When a robot's shoulder overruns, a cast lug on the link arm hits a cast post on the column. Something between the two has to save both castings.

- The post's flat face lies 62 mm from the lug, and parallel to it, when the arm is 1° past its range. Contact starts there.
- The lug's face is 46 mm along the radius, with both ends of that length rounded by 8 mm, and 39 mm across. The part's centre is in the middle of the 46 and 18 mm from one edge of the 39.
- The post is solid iron and can take a thread 16 mm deep on that centre.
- A stalled motor pushes with 68 kN; the part must not fold.
- A runaway brings 6.2 kJ, to be absorbed at no more than about 190 kN. The part is then changed on site with hand tools.
- 800 a year, in damp halls.

Energy has to go into folding metal, at a force the castings can bear. A thick-walled cup does this, and its floor gives a place for the screw.

The cup is 36 mm across and 62 mm long. Its rim narrows to 32 mm, so nearly all of it meets the 30 mm flat between the lug's rounded ends. With a 4.5 mm wall its section is π × 31.5 × 4.5 = 445 mm², so 68 kN cause 153 MPa, below yield. I expect it to fold at about 180 kN; 36 mm of folding absorbs 6.5 kJ. A crush test must confirm that.

The rim is bevelled by 2 mm over 4 mm, to start the first fold at the free end. Its tip is only 2.5 mm thick and sees about 290 MPa at a stall, so it will bed in slightly there. One M8 screw through the 6 mm floor holds the cup, and a long key reaches it from the open end. It is turned from annealed S235 bar, which folds without splitting, and zinc-plated.

The model, in OpenSCAD:

```openscad
// Crush cup. Its bevelled rim starts the first fold.

$fn = 96;

CLEAR_8 = 9;
CRUSH_CUP = [36, 4.5, 62];
CUP_FLOOR = 6;

outside = CRUSH_CUP[0] / 2;
bore = CRUSH_CUP[0] / 2 - CRUSH_CUP[1];
length = CRUSH_CUP[2];

module cup_profile() {
    polygon([
        [CLEAR_8 / 2, 0],
        [outside - 0.5, 0],
        [outside, 0.5],
        [outside, length - 4],
        [outside - 2, length],
        [bore, length],
        [bore, CUP_FLOOR],
        [CLEAR_8 / 2, CUP_FLOOR]
    ]);
}

rotate_extrude() cup_profile();
```
